A coloured band runs round the robot between column and shoulder cover. It is made in two equal halves, so we need 200 a year. Besides marking the joint, it has to steady the cover above it.

Take the turning axis and the column shell's upper edge as datum. The shell is 3 thick with an outer radius of 99 there, and each half shell carries one half of the band. Below the edge it narrows in a smooth curve, to an outer radius of 96 at 92.9 down. The cover's lower edge is 8.1 above the shell's edge, with an inner radius of 96.6 and an outer one of 99.6.

In the middle of each half, 6.9 below the edge, a countersunk M3 screw goes through the shell into a standoff that ends 89 from the axis. The shell is soft plastic and would be pulled in there, as nothing fills the space between them. Please use this part to fill it.

The visible band is 8 high and has a radius of 99.5. It stands 0.5 proud of the shell, which hides small errors in the formed edge. It is 5.4 wide, so it covers the whole edge and is bonded there with a 0.1 glue line.

On top, a lip 2 thick and 4 high reaches up inside the cover. Its radius is 96.1 against the cover's 96.6, close enough to steady it and loose enough to lift it off.

In the middle a tab, 12 wide, hangs down behind the shell. Its outer face follows the shell's curve and its inner face is flat, 89 from the axis, on the standoff. The screw passes through a 3.4 hole, so it clamps shell, tab and standoff solidly.

Each half ends 0.2 short of the parting plane.

Ring, lip and curved tab come out of the powder as one piece of PA12, which is painted green.

CAD program (CadQuery, mm):

```python
"""Trim ring. Half of the green ring; its lip steadies the shoulder cover, and its tab lies between the shell and the side standoff.
The z axis is the turning axis; z = 0 is the band's underside, a glue line of 0.1 above the shell's edge. RING_Z and COVER_SCREW_Z count from the floor."""

import cadquery as cq

WALL = 3  # large covers
SEAM = 0.2  # each half stays this far from the parting plane
J1_SEAM_Z, J1_GAP = 161, 1
RING_Z, RING_H, RING_R = 488, 8, 99.5
COLUMN_LINE = [(116.5, J1_SEAM_Z + J1_GAP / 2), (108.5, 221), (100, 300), (96, 395), (99, RING_Z)]
COVER_SCREW_Z = (179, 330, 481)
BOND = 0.05
FAR = 400


def turned(profile):
    """A half section (radius, z) turned about z."""
    return cq.Workplane("XZ").polyline(profile).close().revolve(360, (0, 0), (0, 1))


def vase(line, less=0, past=0):
    """The solid inside a smooth line of (radius, z)."""
    curve = [(r - less, z) for r, z in line]
    (r0, z0), (r1, z1) = curve[0], curve[-1]
    return (
        cq.Workplane("XZ")
        .moveTo(r0, z0)
        .spline(curve[1:], includeCurrent=True)
        .lineTo(r1, z1 + past)
        .lineTo(0, z1 + past)
        .lineTo(0, z0)
        .close()
        .revolve(360, (0, 0), (0, 1))
    )


CLEAR = {2: 2.4, 2.5: 2.9, 3: 3.4, 4: 4.5, 5: 5.5, 6: 6.6}
SIDE_PAD = 89  # from the turning axis
PAD_W = 12

r, z = RING_R - WALL, COVER_SCREW_Z[-1] - RING_Z

ring = turned([(r - 2.4, 0), (RING_R, 0), (RING_R, RING_H), (r - 0.4, RING_H), (r - 0.4, RING_H + 4), (r - 2.4, RING_H + 4)])
half = cq.Workplane("XY", origin=(0, SEAM, 0)).box(2 * FAR, FAR, 2 * FAR, centered=(True, False, True))

tab = (
    cq.Workplane("XY", origin=(0, SIDE_PAD, z - PAD_W / 2))
    .box(PAD_W, RING_R - SIDE_PAD, 2 - (z - PAD_W / 2), centered=(True, False, False))
    .intersect(vase(COLUMN_LINE, WALL + BOND, 2).translate((0, 0, -RING_Z)))
)
screw_hole = cq.Workplane("XZ", origin=(0, 0, z)).circle(CLEAR[3] / 2).extrude(-FAR)

result = ring.intersect(half).union(tab).cut(screw_hole)
```
